- Covers the clear bowl of a drink dispenser against dust and hands. Staff lift it off for each refill and wash it daily.
- Datum: top of the bowl's rim, z = 0, at the centre of the bowl.
- Rim: 249.6 × 393.6 mm outside, corner radius 48.8 mm, wall 4.3 mm.
- When the bowl is full, the middle of each long side bulges outwards by about 4.8 mm. The corners hardly move.
- Air must enter as drink is poured, up to 80 ml/s.
- The machine may take 305 mm of counter width.
- Guests should see the drink from above.
- Cold drink below, warm room above; juice and detergent.
- 4,000 a year.

The lid has to stay centred on a rim that changes shape. It therefore locates at the corners, which hardly move: one rib in each stands 0.8 mm off the rim. Elsewhere the skirt leaves about 6.4 mm at each side, more than the 4.8 mm bulge.

Clear copolyester lets guests see in and withstands knocks at the sink. It is injection moulded with an even 2.5 mm wall and at least 2° of draft on its sides. Two steps inside the outer rim stiffen the large top, which ends about 26 mm above the bowl.

The skirt reaches 6.4 mm below the rim and is 268 × 412 mm outside. It gives the fingers an edge to lift by, so no knob is needed.

Four pads on the long sides hold the lid 0.6 mm off the rim. Along more than a metre of rim that is over 600 mm² of opening, ample for 80 ml/s.

The part in FreeCAD (millimetres):

```python
"""Lid. Its skirt leaves the full bowl's long walls room to bulge; a rib at each corner centres it.

z = 0 is the face that carries the pads, 0.6 mm above the top of the bowl's rim.
"""

from math import radians, sin, tan
import FreeCAD as App
import Part
from FreeCAD import Vector

BOWL_X = 124
BOWL_Y = (-57, 335)
BOWL_R = 48
BOWL_BAND = (0.8, 8)
LID_WALL = 2.5
LID_LIP = 7
LID_VENT = 0.6  # pads hold the lid off the rim, so that air follows the drink
LID_STEPS = [(10, LID_WALL, 2, 3.2), (-0.5, 8, 2, 3.2), (-5, 25, 6, 6)]  # beyond BOWL_X and BOWL_Y (the rim itself stands 0.8 beyond them), top, draft, edge radius
SIDES = (-1, 1)
ORIGIN, UP, DOWN = Vector(0, 0, 0), Vector(0, 0, 1), Vector(0, 0, -1)

half_y = (BOWL_Y[1] - BOWL_Y[0]) / 2


def lid_form(inset):
    """The profile, from the lip up to the middle, of the lid's outer face, or, inset by its wall, of its inner face.

    Each point comes with the radius that rounds it; x = 0 is the centre of the plan's corner.
    """
    points = []
    foot, root = -LID_LIP, 0
    for grow, top, draft, edge in LID_STEPS:
        for z, radius in ((foot, root), (top - inset, edge - inset)):
            x = BOWL_R + grow - inset - (z + LID_LIP) * tan(radians(draft))
            points.append((Vector(x, 0, z), radius))
        foot, root = top - inset, 0.8
    points.append((Vector(0, 0, foot), 0))
    return points


def rounded_face(points):
    """The face inside a closed outline of (point, radius); the first point stays sharp."""
    first = points[0][0]
    at = first
    edges = []
    for (before, _), (point, radius), (after, _) in zip(points, points[1:], points[2:] + points[:1]):
        if radius:
            u = (before - point).normalize()
            v = (after - point).normalize()
            half = u.getAngle(v) / 2
            start = point + u * (radius / tan(half))
            end = point + v * (radius / tan(half))
            middle = point + (u + v).normalize() * (radius / sin(half) - radius)
            edges.append(Part.LineSegment(at, start).toShape())
            edges.append(Part.Arc(start, middle, end).toShape())
            at = end
        else:
            edges.append(Part.LineSegment(at, point).toShape())
            at = point
    edges.append(Part.LineSegment(at, first).toShape())
    return Part.Face(Part.Wire(edges))


rim, skirt = BOWL_R + BOWL_BAND[0] + 0.8, BOWL_R + LID_STEPS[0][0] - 2
outline = [(rim, 0), (skirt, 0), (skirt, -LID_LIP), (rim + 4, -LID_LIP), (rim + 0.2, -3), (rim, 0)]
rib = Part.Face(Part.makePolygon([Vector(x, -1, z) for x, z in outline])).extrude(Vector(0, 2, 0))
low = 1.6 / 2 - LID_LIP * tan(radians(1))
taper = [(-0.8, 0), (0.8, 0), (low, -LID_LIP), (-low, -LID_LIP), (-0.8, 0)]
rib = rib.common(
    Part.Face(Part.makePolygon([Vector(0, y, z) for y, z in taper])).extrude(Vector(skirt + 1, 0, 0))
)

pads = [
    Part.makeCone(5 / 2, 5 / 2 - LID_VENT * tan(radians(10)), LID_VENT, Vector(s * BOWL_X, t * 140, 0), DOWN)
    for s in SIDES
    for t in SIDES
]

# the wall's section runs round the plan: a side, then the corner at its end
section = rounded_face(lid_form(0) + lid_form(LID_WALL)[::-1])
cx, cy = BOWL_X - BOWL_R, half_y - BOWL_R
centres = [Vector(cx, cy, 0), Vector(-cx, cy, 0), Vector(-cx, -cy, 0), Vector(cx, -cy, 0)]
walls, ribs = [], []
for i, centre in enumerate(centres):
    face = section.rotated(ORIGIN, UP, 90 * i).translated(centre)
    walls.append(face.extrude(centres[i - 1] - centre))
    walls.append(face.revolve(centre, UP, 90))
    ribs.append(rib.rotated(ORIGIN, UP, 90 * i + 45).translated(centre))

middle = Part.makeBox(2 * cx, 2 * cy, LID_WALL, Vector(-cx, -cy, LID_STEPS[-1][1] - LID_WALL))
part = middle.multiFuse(walls).removeSplitter()
part = part.multiFuse(pads + ribs).removeSplitter()

result = part
Part.show(result)
```
